Needed: 200 a year of the part that holds a 100 W servo in a robot's upper arm and tensions the belt to the elbow. From the motor's shaft, with x towards the driven pulley 147 mm away, the servo has a 40 mm square flange, a 30 mm pilot and four M3 clearance holes on a 46 mm circle; the arm has two posts with M4 threads at x 31, y ±20, and the motor hangs from the part through a window. The pocket around it ends in an arc of 45 mm radius about the point x 7, y 15. The belt pulls up to 100 N, 19 mm from the servo's flange, and the centre distance must adjust by at least 1 mm each way.

Both posts lie on the pulley's side of the motor, so the plate is a short cantilever that also has to slide.

I cut it from 4 mm 304 by laser and tap four M3 holes for the servo, whose screws come from the motor's side before the pair goes in.

It is 60.5 mm long and widens from 43 mm behind the motor to 54 mm just past the posts, where the bending is greatest. There, less the two slots, 100 N × 17 mm on a section about 44 × 4 mm gives 15 MPa.

The slots are 4.5 × 7.5 mm along the belt and give 1.5 mm each way. The two corners behind the motor are rounded to 8 mm. Left sharp, one of them would reach 46 mm from the pocket's centre and hit the 45 mm wall.

A 30.2 mm hole centres the servo's pilot.

The part in FreeCAD (millimetres):

```python
"""J3 motor plate."""

import FreeCAD as App
import Part
from FreeCAD import Vector
from math import cos, radians, sin, tan

CLEAR = {2.5: 2.9, 3: 3.4, 4: 4.5, 5: 5.5, 6: 6.6, 8: 9, 10: 11}
SERVO_100 = {"pilot": 30, "pcd": 46, "screw": 3}
MOTOR_PLATE, PLATE_SCREW, TENSION = 4, 4, 3
J3_POSTS = [(31, -20), (31, 20)]  # from the motor's shaft, along and across the belt


def ring(count, pcd, start=0.0):
    return [(pcd / 2 * cos(radians(start + 360 * k / count)), pcd / 2 * sin(radians(start + 360 * k / count))) for k in range(count)]


def outline(corners):
    """A face through corners (x, y, radius)."""
    points = [Vector(x, y, 0) for x, y, r in corners]
    arcs = []
    for i, (x, y, r) in enumerate(corners):
        p = points[i]
        a = (points[i - 1] - p).normalize()
        b = (points[(i + 1) % len(points)] - p).normalize()
        half = a.getAngle(b) / 2
        inward = (a + b).normalize()
        reach = r / tan(half)
        middle = p + inward * (r / sin(half) - r)
        arcs.append((p + a * reach, middle, p + b * reach))
    edges = []
    for i, (start, middle, end) in enumerate(arcs):
        edges.append(Part.Arc(start, middle, end).toShape())
        edges.append(Part.LineSegment(end, arcs[(i + 1) % len(arcs)][0]).toShape())
    return Part.Face(Part.Wire(edges))


def slot(x, y, length, width):
    """A face along x, with length between the centres of its ends."""
    left, right, r = x - length / 2, x + length / 2, width / 2
    return Part.Face(Part.Wire([
        Part.LineSegment(Vector(left, y - r, 0), Vector(right, y - r, 0)).toShape(),
        Part.Arc(Vector(right, y - r, 0), Vector(right + r, y, 0), Vector(right, y + r, 0)).toShape(),
        Part.LineSegment(Vector(right, y + r, 0), Vector(left, y + r, 0)).toShape(),
        Part.Arc(Vector(left, y + r, 0), Vector(left - r, y, 0), Vector(left, y - r, 0)).toShape(),
    ]))


def servo_holes(servo):
    return ring(4, servo["pcd"], 45)


servo = SERVO_100
posts = J3_POSTS
corners = [(-21.5, -21.5, 8), (39, -27, 4), (39, 27, 4), (-21.5, 21.5, 8)]

plate = outline(corners).extrude(Vector(0, 0, MOTOR_PLATE))
holes = [Part.makeCylinder(servo["pilot"] / 2 + 0.1, MOTOR_PLATE)]
for x, y in posts:
    holes.append(slot(x, y, TENSION, CLEAR[PLATE_SCREW]).extrude(Vector(0, 0, MOTOR_PLATE)))
for x, y in servo_holes(servo):
    holes.append(Part.makeCylinder(servo["screw"] / 2, MOTOR_PLATE, Vector(x, y, 0)))
for hole in holes:
    plate = plate.cut(hole)

result = plate
Part.show(result)
```
